- Job: hangs under a robot's turning column and pushes a loose stop ring round by its buffers, in either direction.
- Datum: the column's flat underside and the turning axis. Depths are measured downward.
- Column: two M16 threads at radius 186 mm, 20° either side of the dog's centre line. Two Ø16 dowels at the same radius, ±8°, stand out 20 mm.
- A Ø16 gauge stem comes straight down at radius 186 on the centre line and must not be touched.
- Buffers: Ø50, pressing along a line 180 mm from the turning axis and 93.5 mm deep. A full-speed stop gives 40 kN, sideways.
- Room: outside radius 162.5 down to 42 mm deep and outside 154 below that; inside 210, where a cable loop runs. Fixed parts begin 123.5 mm down.
- Dry, under a cover. 300 a year.

The 40 kN acts 93.5 mm below the mounting face, so this is a short cantilever with a wide foot. Ductile iron suits the shock, and a sand casting gives foot and post in one piece.

The post spans radius 157 to 206 and 24°, about 49 × 75 mm. At its root, 50 mm down, the moment is 40 kN × 43.5 mm = 1,740 N m. Over 46 cm³ that is 38 MPa. A 12 mm haunch eases the corner, where I estimate a peak of 190 MPa, to be tested.

The foot spans 52°, so both screws stand clear of the post, with counterbored heads. The dowels take the side force: 20 kN each on 201 mm² is 100 MPa.

It ends 121 mm down. That covers the buffer's full depth, which ends at 118.5, and leaves 2.5 mm to the fixed parts. A Ø20 hole gives the stem 2 mm all round. The mould parts at the 50 mm step, with 1.1° of draft both ways. Only the two ends are faced.

The model, in CadQuery:

```python
"""Stop dog, drawn upside down: the origin is on the turning axis, level with the column's underside, and z points down."""

import math
import cadquery as cq

CLEAR = {3: 3.4, 4: 4.5, 5: 5.5, 6: 6.6, 8: 9, 10: 11, 12: 13.5, 16: 17.5}  # ISO 273, medium
TIGHT = 0.03  # a hole that slides over a dowel is so much over its pin


def polar(r, angle):
    return r * math.cos(math.radians(angle)), r * math.sin(math.radians(angle))


DOG_DOWEL = (16, 40)  # ISO 2338
DOG_AT = 186
GAUGE_STEM = 16
DOG_POST, DOG_FOOT, DOG_HEIGHT, DOG_STEP, DOG_DRAFT = (157, 206, 12, 3), (165, 206, 26, 3), 121, 50, 1.1
DOG_HAUNCH = {0: (167, 204, 15.5, 3), 12: (169, 202, 11.5, 3)}  # sections, by their height over the foot
DOG_SCREWS, DOG_PINS = ([polar(DOG_AT, way * angle) for way in (-1, 1)] for angle in (20, 8))


def sector(inner, outer, half_angle, corner, z, inset=0):
    """A piece of a ring about the z axis, across +x, with round corners; inset draws its whole outline inwards."""
    ends, sides = [], []
    for centre, r in ((outer - corner, outer - inset), (inner + corner, inner + inset)):
        angle = half_angle - math.degrees(math.asin(corner / centre))
        (x, y), (dx, dy) = polar(centre, angle), polar(corner - inset, half_angle + 90)
        ends.append(polar(r, angle))
        sides.append((x + dx, y + dy))
    (x0, y0), (x3, y3) = ends
    (x1, y1), (x2, y2) = sides
    return (
        cq.Workplane("XY", origin=(0, 0, z))
        .moveTo(x0, -y0)
        .threePointArc((outer - inset, 0), (x0, y0))
        .tangentArcPoint((x1, y1), relative=False)
        .lineTo(x2, y2)
        .tangentArcPoint((x3, y3), relative=False)
        .threePointArc((inner + inset, 0), (x3, -y3))
        .tangentArcPoint((x2, -y2), relative=False)
        .lineTo(x1, -y1)
        .tangentArcPoint((x0, -y0), relative=False)
        .close()
        .val()
    )


def prism(size, z0, z1):
    """A sector from z0 to z1 that narrows by the draft."""
    inset = abs(z1 - z0) * math.tan(math.radians(DOG_DRAFT))
    return cq.Workplane(obj=cq.Solid.makeLoft([sector(*size, z0), sector(*size, z1, inset)], True))


def dog_casting():
    foot = prism(DOG_FOOT, DOG_STEP, 0)
    post = prism(DOG_POST, DOG_STEP, DOG_HEIGHT)
    haunch = cq.Solid.makeLoft([sector(*size, DOG_STEP + z) for z, size in DOG_HAUNCH.items()], True)
    return foot.union(post).union(cq.Workplane(obj=haunch))


def dowel_reamer(pin):
    """The space of a blind reamed hole that slides over a dowel, from z = 0 up; it ends in the drill's point."""
    r, depth = (pin[0] + TIGHT) / 2, pin[1] / 2 + 0.5
    core, deep = pin[0] - 0.25, depth + 1
    return (
        cq.Workplane("XZ")
        .polyline([(0, 0), (r, 0), (r, depth), (core / 2, depth), (core / 2, deep), (0, deep + 0.3 * core)])
        .close()
        .revolve(360, (0, 0, 0), (0, 1, 0))
    )


part = (
    dog_casting()
    .copyWorkplane(cq.Workplane("XY", origin=(0, 0, DOG_STEP)))
    .pushPoints(DOG_SCREWS)
    .cboreHole(CLEAR[16], 26, 14)
    .copyWorkplane(cq.Workplane("XY", origin=(0, 0, DOG_HEIGHT)))
    .pushPoints([(DOG_AT, 0)])
    .hole(GAUGE_STEM + 4)
)
for x, y in DOG_PINS:
    part = part.cut(dowel_reamer(DOG_DOWEL).translate((x, y, 0)))

result = part
```
